- Drives a rubber track by its inner lugs.
- Lugs: 60 mm pitch, measured along a cord 6 mm outside the belt's inner face. Each is 18 mm high, 28 mm wide across the track, and tapers from about 25 mm at the belt to 12 mm at its tip.
- Datum: the sprocket's axis. The belt's inner face runs at a radius of 80 mm, on two drums that stand 32 mm apart. The ring fills this gap.
- Hub: a 44 mm spigot, and a flange with six M6 threads on a 94 mm circle. The screws come through the inner drum.
- Peak torque 108 N m, both ways; at worst one lug takes it all.
- Mud, grit and water, without grease.
- 40 a year.

The cord runs at a radius of 86 mm, and 2 x pi x 86 / 60 gives nine teeth. I make the ring of HDPE, which runs on wet rubber without grease or rust.

One tooth alone at peak takes about 1,600 N half-way up. Its root is some 23 mm thick and 32 mm wide, so it sees about 6 MPa, well within what HDPE bears.

Each pocket has a 17 mm floor at a radius of 58 mm and flanks that open at 24 degrees. That leaves 4 mm under the lug and 4 to 6 mm on each side, room for the lug to swing in and out and for grit to escape.

Plastic creeps under a screw's clamp, so the six holes are 12.1 mm, for steel sleeves as long as the ring is thick. Turning gives the blank, and milling cuts the pockets; forty a year don't pay for a mould.

The model, in OpenSCAD:

```openscad
// Tooth ring.

$fn = 96;

CRUSH_D = 12;
SPROCKET_R = 80;
LUG_GAP = 32;
TEETH = 9;
TOOTH_R = SPROCKET_R;
POCKET_R = 58;
POCKET_FLOOR = 17;
POCKET_FLANK = 24;
POCKET_FILLET = 5.5;
HUB_SPIGOT = 44;
RING_SCREWS = 6;
RING_SCREWS_D = 94;
RING_HOLE = CRUSH_D + 0.1;

eps = 0.01;

// The room for one lug, drawn that far past the ring's rim.
module pocket_outline(beyond = 2) {
    depth = TOOTH_R + beyond - POCKET_R;
    mouth = POCKET_FLOOR / 2 + depth * tan(POCKET_FLANK);
    turn = 90 - POCKET_FLANK;
    steps = 16;

    // Centre of the fillet between the floor and the upper flank
    x = POCKET_R + POCKET_FILLET;
    y = POCKET_FLOOR / 2 - POCKET_FILLET * tan(turn / 2);
    corner = [for (i = [0:steps])
        let (a = 180 - turn + i * turn / steps)
        [x + POCKET_FILLET * cos(a), y + POCKET_FILLET * sin(a)]];

    polygon(concat(
        [[POCKET_R + depth, mouth]],
        corner,
        [for (i = [steps:-1:0]) [corner[i][0], -corner[i][1]]],
        [[POCKET_R + depth, -mouth]]
    ));
}

module ring() {
    linear_extrude(height = LUG_GAP)
        difference() {
            circle(r = TOOTH_R, $fn = 360);
            for (k = [0:TEETH - 1])
                rotate(k * 360 / TEETH)
                    pocket_outline();
            circle(d = HUB_SPIGOT);
            for (k = [0:RING_SCREWS - 1])
                rotate(k * 360 / RING_SCREWS)
                    translate([RING_SCREWS_D / 2, 0])
                        circle(d = RING_HOLE);
        }
}

ring();
```
